A small crank drives each leg of a toy robot, in sight behind a clear shell. Its shaft has a square end, 2.2 mm across flats with corners rounded to a 2.8 mm circle, 4.9 mm long, beyond a 3 mm round shoulder. Take that shoulder as zero, outward positive.

The leg turns on a 3 mm steel pin parallel to the shaft and must rise and fall by 18 mm. The pin comes from outside, through the leg; its knurled tip reaches in to 6.4 mm. The leg's bearing begins at 11.2 mm, and its inner face passes the shaft at 5.3 mm. A flat gearbox wall lies 12.5 mm from the shaft's axis. Speed is 85 rpm. If the legs jam, the shaft can give 0.26 N m, which is 29 N at the pin. Two per robot, 200,000 a year.

A stroke of 18 mm means a throw of 9 mm. The pin's post is 6 mm across, so its foot reaches 12 mm from the axis. The disc is 24.4 mm across to carry all of it, and clears the gearbox wall by 0.3 mm.

The piece is die-cast in zinc, tumbled bright and passivated, a film too thin to alter the fits. It weighs 7.4 g. Acetal would weigh 1.6 g and slide better against the leg, so the post's end is greased. The disc is 2 mm thick and starts 2.4 mm out. The post ends at 11 mm, 0.2 mm short of the leg's bearing, so the 2.98 mm bore takes in 4.6 mm of the pin and, less 0.2 mm each for its lead-in and the pin's chamfer, grips 4.2 mm. In a jam the post's root bends at 29 N × 12.4 mm / 20 mm³ = 18 MPa.

Torque passes by shape, through a square hole 5 mm long. Its lead-in takes 0.4 mm and the shaft ends 0.1 mm inside its rim, so it grips 4.5 mm of the square. At 0.26 N m its flats see 3 × 260 N mm / ((1.7 mm)² × 4.5 mm) = 60 MPa near the corners. The 29 N at the pin also tilts the crank on that length, from 14 mm away, which adds 6 × 29 N × 14 mm / (1.7 mm × (4.5 mm)²) = 71 MPa at the ends of the flats. Together that is some 130 MPa, twice acetal's yield of about 65 MPa: in acetal a jam would crush the hole and work the crank loose. Zinc yields at about 210 MPa, 1.6 times the load. A jam test must still come before production.

The hole is only 0.02 mm under the shaft's square, since zinc gives far less than acetal. A lead-in starts the crank straight. Casting and shaft scatter by more than 0.02 mm, so some cranks have no squeeze to keep them on. Once the crank is pressed home, a punch with a tooth beside each flat therefore stakes the hole's rim over the shaft's end and against its flats, so that it grips even where scatter leaves the end flush. The punch must raise no burr: the leg passes 0.3 mm beyond the rim, and 0.1 mm once it has slid in against the post. A fork round the crank's neck backs the disc during staking, and again when the pin is pressed in.

The model, in build123d:

```python
"""Crank, die-cast in zinc."""

import math
from build123d import *

pin_taper = 0.6  # draft of round posts, unless another is given
tight = 0.02  # interference of a cast bore on a knurled pin
throw = 9
crank_pin_d = 3
cross_square = 2.2
square_tight = 0.02  # interference of a crank on its square, which has no knurl; the hole's rim is then staked over the shaft's end


def level(axis, at):
    """The plane across an axis. Its coordinates are (y, z), (x, z) or (x, y)."""
    return {"X": Plane.YZ.offset(at), "Y": Plane.XZ.offset(-at), "Z": Plane.XY.offset(at)}[axis]


def tan(angle):
    return math.tan(math.radians(angle))


def turned(outline, angle, centre=(0, 0)):
    """An outline turned about its origin, which then goes to centre."""
    c, s = math.cos(math.radians(angle)), math.sin(math.radians(angle))
    return [(centre[0] + u * c - v * s, centre[1] + u * s + v * c) for u, v in outline]


def regular(across_flats, sides, angle=0, centre=(0, 0)):
    corner = across_flats / 2 / math.cos(math.pi / sides)
    return [turned([(corner, 0)], angle + 360 / sides * k, centre)[0] for k in range(sides)]


def counterclockwise(outline):
    area = sum(a[0] * b[1] - b[0] * a[1] for a, b in zip(outline, [*outline[1:], outline[0]]))
    return list(outline) if area > 0 else list(reversed(outline))


def sketch(axis, at, outline, r=0):
    with BuildSketch(level(axis, at)) as face:
        Polygon(*counterclockwise(outline))
        if r:
            fillet(face.vertices(), r)
    return face.sketch


def lathe(axis, centres, profile, mode=Mode.ADD):
    """Revolves a profile of (radius, place along the axis) about each centre."""
    with BuildPart() as round_body:
        revolve(sketch("Y", 0, [(r, -at if axis == "Y" else at) for r, at in profile]), Axis.Z)
    with Locations(level(axis, 0)), Locations(*centres):
        add(round_body.part, mode=mode)


def post(axis, centres, d, start, end, angle=pin_taper, mode=Mode.ADD):
    """Round posts, d across at start and drafted toward end."""
    lathe(axis, centres, [(0, start), (d / 2, start), (d / 2 - abs(end - start) * tan(angle), end), (0, end)], mode)


def hole(axis, centres, d, start, end, angle=0, lead=0):
    """Cored holes from their mouth at start, with a lead-in chamfer."""
    way = math.copysign(1, end - start)
    mouth = [(d / 2 + lead, start), (d / 2, start + way * lead)] if lead else [(d / 2, start)]
    lathe(axis, centres, [(0, start), *mouth, (d / 2 - abs(end - start) * tan(angle), end), (0, end)], Mode.SUBTRACT)


centre = [(0, 0)]

pin = [(throw, 0)]
with BuildPart() as crank:
    post("Z", centre, 24.4, 4.4, 2.4, 2)
    post("Z", centre, 6, 2.4, 0)
    post("Z", pin, 6, 4.4, 11)
    post("Z", centre, 6, 4.4, 5)
    loft([sketch("Z", z, regular(cross_square - square_tight + 2 * lead, 4, 45), 0.2) for z, lead in ((0, 0.2), (0.4, 0), (5, 0))], ruled=True, mode=Mode.SUBTRACT)
    hole("Z", pin, crank_pin_d - tight, 11, 2.4, lead=0.2)

result = crank.part
```
